Behind the circuit board of a small outdoor camera goes a cover that closes the case and clamps the board against the front shell. Taking the shell's back rim as zero and its centre as origin, with y up, the opening is 27.6 mm square and the board's rear face lies 4.9 mm in. The board has 1.9 mm holes at (-9, -9) and (9, 9); ahead of them, posts in the shell start at 5.9 mm and have pilots for 1.7 mm tapping screws, 6 mm long with 3.2 mm heads. A video socket fills x = 5.75 to 13.65 from the bottom edge up to y = -8.3, over the whole depth behind the board. The camera's rim rests on a flat plate, so nothing may stand out past zero. The load is the screws' clamping only, and 30,000 are needed a year.

Clamping at the two screws alone keeps bending out of the board, so the cover has a pillar at each. They reach 4.7 mm from its outer face to the board. Each is 5.4 mm across and bored 3.4 mm from outside, so the screw's head sinks well below the rim. The 1.3 mm floor under the head leaves 3.7 mm of the 6 mm screw in the shell's post.

The cover is a 1.1 mm ABS plate, lying 0.2 mm inside the rim so that it can't touch the plate behind. It has 0.15 mm of play at the sides. The upper edge stands back 0.55 mm, because the mould is gated there and the gate's stub must clear the shell.

The socket reaches as far out as the cover's side edge, so its notch runs out through the corner. All features draw straight, with the core's pins forming the screw bores.

The model, in build123d:

```python
"""Camera back. A cover, sunk below the shell's rim, whose two pillars clamp the board.

Z = 0 is the cover's outer face, 0.2 mm inside the rim, and Z runs in toward the board.
"""

import math
from build123d import *

DRAFT = 1.0
LEAD_IN = 0.3
WIDE_PLAY = 0.15
CAMERA_CLEAR = 1.9
CAMERA_W = 30.0
CAMERA_R = 1.6
CAMERA_WALL = 1.2
POST_PITCH = 18.0
SCREW_POSTS = [(-POST_PITCH / 2, -POST_PITCH / 2), (POST_PITCH / 2, POST_PITCH / 2)]
COVER_T, COVER_SUNK, NOTCH_PLAY = 1.1, 0.2, 0.2
GATE_RELIEF = 0.4  # the cover's upper edge stands back, so that the gate's stub clears the shell
PILLAR_D, PILLAR_BORE_D, PILLAR_FLOOR = 5.4, 3.4, 1.3
BOARD_Z = 4.9
PILLAR_H = BOARD_Z - COVER_SUNK
SOCKET_X = 9.7
SOCKET_W = 7.9
SOCKET_L = 7.6
SOCKET_PROUD = 0.9
SOCKET_FACE_Y = -CAMERA_W / 2 - SOCKET_PROUD
UP = (Align.CENTER, Align.CENTER, Align.MIN)


def lean(length, angle=DRAFT):
    """How far a drafted face moves over that length."""
    return length * math.tan(math.radians(angle))


width, seat = CAMERA_W - 2 * (CAMERA_WALL + WIDE_PLAY), PILLAR_H - PILLAR_FLOOR
notch_w, notch_l = SOCKET_W + 2 * NOTCH_PLAY, SOCKET_L + NOTCH_PLAY
with BuildPart() as back:
    with BuildSketch():
        with Locations((0, -GATE_RELIEF / 2)):
            RectangleRounded(width, width - GATE_RELIEF, CAMERA_R - 1)
        with Locations((SOCKET_X - notch_w / 2, SOCKET_FACE_Y)):
            Rectangle(2 * notch_w, notch_l, align=(Align.MIN, Align.MIN), mode=Mode.SUBTRACT)
    extrude(amount=COVER_T)
    chamfer(back.faces().sort_by(Axis.Z)[-1].edges(), LEAD_IN)
    with Locations(*SCREW_POSTS):
        with Locations((0, 0, COVER_T)):
            Cone(PILLAR_D / 2, PILLAR_D / 2 - lean(PILLAR_H - COVER_T), PILLAR_H - COVER_T, align=UP)
        Cone(PILLAR_BORE_D / 2 + lean(seat), PILLAR_BORE_D / 2, seat, align=UP, mode=Mode.SUBTRACT)
        Cylinder(CAMERA_CLEAR / 2, PILLAR_H, align=UP, mode=Mode.SUBTRACT)

result = back.part
```
